- Hangs on a raceway wall and leads fibre cords, from both directions along it, over the wall into a tube. Guiding radii 30 mm or more.
- Datum: a line along the wall, 20 mm outside it and 6 mm below its top. y points to the raceway, z up.
- Wall: y 20 to 34. Two fixed M6 screws at x ±40, z −9; the part is lowered over them. Nuts seat at y 17, 830 N each.
- Tube: axis y −72, crests 50; groove 1.7 wide at 45.6 across, z −48.65. Enters from the front; pulls down 30 N.
- Tube's funnel: stands at z −46. Prongs at x ±30 to 32, 7 high, have 1.4 barbs outwards at y −36.1; 30 N forwards.
- Cover: catches at x ±46, y −73.4; tongue tops at z 72.7; toes at x ±38, z −46.
- At most 210 mm along the raceway. 0 to 50 °C, self-extinguishing. 10,000 a year.

One injection moulding in high-impact PVC does the guiding and the hanging. Its skin is 3 mm thick. On the fibre's side the floor has a 39 mm radius and the wings and flared side walls 47 mm, all above the 30 mm asked. The wings bring the length to 185 mm.

The mould opens vertically, with one slide for the mouth under the wings. The bracket's slots therefore open downwards, which also lets the part drop over the fixed screws. They are 6.6 mm wide at the closed end. Two deep ribs run to the bracket's lower edge, where the tube's tipping moment presses on the wall.

The tube rests on a fork that is open to the front. Its 1.2 mm lip leaves a 45.6 mm gap, so it reaches 2.2 mm under a 50 mm crest. Two notches in the floor pass the prongs and leave 1.1 mm for each barb to catch. Beads 1.4 mm proud of the side walls hold the cover.

The part in FreeCAD (millimetres):

```python
"""Adapter."""

import FreeCAD as App
import Part
from FreeCAD import Vector
from math import radians, sqrt, tan

DRAFT, PLAY = 0.5, 0.3
FAR = 150  # reach of cutting bodies
WALL = 3
ARCH_R, FLARE_R, WING_R = 36, 44, 44  # floor, side walls and wings keep the fibre above R30
RIM_R, DROP, HALF = 79, 49, 45  # side walls: free edge, straight outlet, outside
SPAN, WING_Z, WING_END, WING_CORNER = 185, 25, 95, 34
APRON_Y, APRON_DROP, APRON_CORNER = 35.8, 25, 4  # hangs inside the raceway's wall
BRACKET_Y, BRACKET_HALF, BRACKET_T = 17, 50, 3  # hangs outside it
SLOT_X, SLOT_W, SLOT_L, SLOT_TAPER = 40, 6.6, 19, 2  # ISO 273 clearance for M6
RIB_X, RIB_T, RIB_Z, GUSSET = 26, 1.6, 4, 4
STAY_X, STAY_T = 9, 1.2  # two deeper ribs take the tube's overhang down to the bracket's heel
BEAD_W, BEAD_H, BEAD_TOP = 6, 1.4, 73  # beads that hold the cover
LIP_T, SEAT_D, RECESS_D, SEAT_CORNER = 1.2, 45.6, 52, 3  # fork across the outlet, for the tube's groove
NOTCH_W, NOTCH_L = 4, 5  # for the holder's prongs
TUBE_Y = -72
LEG_X = 31
LEG_T = 2
PRONG_H = 7
SLOPE = tan(radians(DRAFT))
LEAN = DROP * SLOPE
FLARE_Y = ARCH_R - FLARE_R
OUTLET_HALF = HALF - LEAN - WALL
FORK_Z = WALL - DROP
SCREW_Z = SLOT_L - SLOT_W / 2 - APRON_DROP

ORIGIN = Vector(0, 0, 0)
X, Y, Z = Vector(1, 0, 0), Vector(0, 1, 0), Vector(0, 0, 1)


def polygon(points):
    """Closed wire through the points."""
    return Part.makePolygon([*points, points[0]])


def arched(start, middle, end, *corners):
    """Closed wire: an arc, then straight lines by the corners back to its start."""
    arc = Part.Arc(start, middle, end).toShape()
    return Part.Wire([arc, *Part.makePolygon([end, *corners, start]).Edges])


def through(outline, axis):
    """Extrude an outline by FAR to both sides."""
    return Part.Face(outline).translated(axis * -FAR).extrude(axis * (2 * FAR))


def tapered(base, foot, height, top):
    """Block on the point base, between two centred rectangles."""
    sections = []
    for z, (length, width) in (0, foot), (height, top):
        x, y = length / 2, width / 2
        corners = Vector(-x, -y, z), Vector(x, -y, z), Vector(x, y, z), Vector(-x, y, z)
        sections.append(polygon([base + corner for corner in corners]))
    return Part.makeLoft(sections, True, True)


def edges_along(shape, axis):
    return [e for e in shape.Edges if abs(e.tangentAt(e.FirstParameter).dot(axis)) > 0.999]


def with_mirror(shape):
    """The shape and its mirror image at the other side."""
    half = Part.Compound([shape])
    return half.fuse(half.mirror(ORIGIN, X))


def bend_outline(radius, end):
    """Side view of the outlet: up the drop, over the arch and on to y = end."""
    mid = radius * sqrt(0.5)
    return arched(
        Vector(0, -radius, 0),
        Vector(0, -mid, mid),
        Vector(0, 0, radius),
        Vector(0, end, radius),
        Vector(0, end, -DROP),
        Vector(0, -radius - LEAN, -DROP),
    )


def before_apron(grow):
    box = Part.makeBox(4 * FAR, 2 * FAR, 2 * FAR, Vector(-2 * FAR, -2 * FAR, -FAR))
    return box.rotated(ORIGIN, X, DRAFT).translated(Vector(0, APRON_Y + grow, 0))


def beside_walls(grow):
    box = Part.makeBox(FAR, 2 * FAR, 2 * FAR, Vector(0, 0, -FAR))
    wall = (
        box.makeFillet(FLARE_R + grow, edges_along(box, Z))
        .translated(Vector(-grow, grow - 2 * FAR, 0))
        .rotated(ORIGIN, Y, DRAFT)
        .rotated(ORIGIN, X, DRAFT)
        .translated(Vector(HALF, ARCH_R, 0))
    )
    return with_mirror(wall)


def under_floor(grow):
    r = ARCH_R + grow
    outline = arched(
        Vector(0, -r, 0),
        Vector(0, 0, r),
        Vector(0, r, 0),
        Vector(0, r + WALL, -FAR),
        Vector(0, -r - FAR * SLOPE, -FAR),
    )
    return through(outline, X)


def above_wings(grow):
    box = Part.makeBox(FAR, 2 * FAR, FAR, Vector(0, -FAR, 0))
    wing = (
        box.makeFillet(WING_R + grow, edges_along(box, Y))
        .translated(Vector(-grow, 0, -grow))
        .rotated(ORIGIN, Z, -DRAFT)
        .rotated(ORIGIN, Y, -DRAFT)
        .rotated(ORIGIN, X, DRAFT)
        .translated(Vector(HALF + RIM_R * SLOPE + 1, 0, WING_Z))
    )
    return with_mirror(wing)


def round_trough(grow):
    return (
        beside_walls(grow)
        .fuse(under_floor(grow))
        .common(before_apron(grow))
        .fuse(above_wings(grow))
    )


def ribs(x, thickness, *lower_edge):
    """Two ribs at +-x, from the floor to the bracket."""
    height, root = APRON_DROP + ARCH_R, BRACKET_Y + 1
    foot = thickness / 2
    top = foot + height * SLOPE
    outline = [*lower_edge, (root, -APRON_DROP), (root, FAR), (-FAR, FAR)]
    side = through(polygon([Vector(0, y, z) for y, z in outline]), X)
    section = polygon([
        Vector(x - foot, 0, -APRON_DROP),
        Vector(x + foot, 0, -APRON_DROP),
        Vector(x + top, 0, ARCH_R),
        Vector(x - top, 0, ARCH_R),
    ])
    return with_mirror(through(section, Y).common(side))


def bracket():
    """The slotted plate under the arch, and the ribs that tie it to the floor."""
    face = BRACKET_Y - 1
    height = APRON_DROP + ARCH_R
    spread = 2 * height * SLOPE
    slot_foot = SLOT_W / 2 + SLOT_L * tan(radians(SLOT_TAPER))
    slot = arched(
        Vector(SLOT_X - SLOT_W / 2, 0, SCREW_Z),
        Vector(SLOT_X, 0, SCREW_Z + SLOT_W / 2),
        Vector(SLOT_X + SLOT_W / 2, 0, SCREW_Z),
        Vector(SLOT_X + slot_foot, 0, SCREW_Z - SLOT_L),
        Vector(SLOT_X - slot_foot, 0, SCREW_Z - SLOT_L),
    )
    slots = with_mirror(Part.Face(slot).extrude(Vector(0, FAR, 0)))
    plate = tapered(
        Vector(0, BRACKET_Y + BRACKET_T / 2, -APRON_DROP),
        (2 * BRACKET_HALF, BRACKET_T),
        height,
        (2 * BRACKET_HALF + spread, BRACKET_T + spread),
    )
    return (
        plate
        .fuse(ribs(RIB_X, RIB_T, (-FAR, RIB_Z), (face - GUSSET, RIB_Z), (face, RIB_Z - GUSSET), (face + 2 * APRON_DROP * SLOPE, -APRON_DROP)))
        .fuse(ribs(STAY_X, STAY_T, (-FAR, -APRON_DROP)))
        .cut(slots)
        .common(under_floor(WALL / 2))
    )


def notches():
    """Two ways through the foot of the floor, for the holder's prongs."""
    depth = WALL + PRONG_H + 1
    spread = 2 * depth * tan(radians(2 * DRAFT))
    x = LEG_X + LEG_T / 2 + PLAY - NOTCH_W / 2
    y = 1 - ARCH_R - NOTCH_L / 2
    notch = tapered(
        Vector(x, y, FORK_Z + PRONG_H + PLAY - depth),
        (NOTCH_W + spread, NOTCH_L + spread),
        depth,
        (NOTCH_W, NOTCH_L),
    )
    return with_mirror(notch)


# Floor, side walls, wings and apron are one skin; its edges are left square
below_apron = Part.makeBox(4 * FAR, FAR, FAR, Vector(-2 * FAR, 0, -APRON_DROP - FAR))
side = through(bend_outline(RIM_R, WING_END), X)
wing_corner = [
    e for e in edges_along(side, X)
    if e.CenterOfMass.y > WING_END - 1 and e.CenterOfMass.z > RIM_R - 1
]
side = side.makeFillet(WING_CORNER, wing_corner).cut(below_apron)
apron_half = SPAN / 2 - (WING_Z + APRON_DROP) * SLOPE
front = through(
    polygon([
        Vector(-apron_half, 0, -APRON_DROP),
        Vector(apron_half, 0, -APRON_DROP),
        Vector(SPAN / 2, 0, WING_Z),
        Vector(SPAN / 2, 0, WING_Z + FAR),
        Vector(-SPAN / 2, 0, WING_Z + FAR),
        Vector(-SPAN / 2, 0, WING_Z),
    ]),
    Y,
)
apron_corners = [e for e in edges_along(front, Y) if e.CenterOfMass.z < 0]
front = front.makeFillet(APRON_CORNER, apron_corners).fuse(
    Part.makeBox(3 * HALF, 2 * FAR, FAR, Vector(-1.5 * HALF, -FAR, -FAR / 2))
)
adapter = (
    side.common(front)
    .common(round_trough(WALL))
    .cut(round_trough(0))
    .fuse(bracket())
)

# Beads on the walls' edges, at the outlet and at the top
back = BEAD_W - RIM_R
inside = through(
    polygon([
        Vector(0, back - LEAN, -DROP),
        Vector(0, FAR, -DROP),
        Vector(0, FAR, FAR),
        Vector(0, FLARE_Y - 1, FAR),
        Vector(0, FLARE_Y - 1, BEAD_TOP),
        Vector(0, back + BEAD_TOP * SLOPE, BEAD_TOP),
    ]),
    X,
)
beads = (
    through(bend_outline(RIM_R, FAR), X)
    .cut(inside)
    .common(beside_walls(WALL / 2))
    .cut(beside_walls(-BEAD_H))
)
adapter = adapter.fuse(beads)

# A fork closes the outlet; its lip enters a groove of the tube and carries it
for thickness, gap in (LIP_T, SEAT_D), (WALL, RECESS_D):
    plate = Part.makeBox(
        2 * OUTLET_HALF + WALL,
        RIM_R - ARCH_R - WALL / 2,
        thickness,
        Vector(-OUTLET_HALF - WALL / 2, -RIM_R, -DROP),
    )
    seat = arched(
        Vector(-gap / 2, TUBE_Y, -DROP),
        Vector(0, TUBE_Y + gap / 2, -DROP),
        Vector(gap / 2, TUBE_Y, -DROP),
        Vector(gap / 2, TUBE_Y - FAR, -DROP),
        Vector(-gap / 2, TUBE_Y - FAR, -DROP),
    )
    fork = plate.cut(Part.Face(seat).extrude(Vector(0, 0, thickness)))
    seat_corners = [
        e for e in edges_along(fork, Z)
        if e.CenterOfMass.y < 1 - RIM_R and abs(e.CenterOfMass.x) < OUTLET_HALF
    ]
    adapter = adapter.fuse(fork.makeFillet(SEAT_CORNER, seat_corners))

result = adapter.cut(notches()).removeSplitter()
Part.show(result)
```
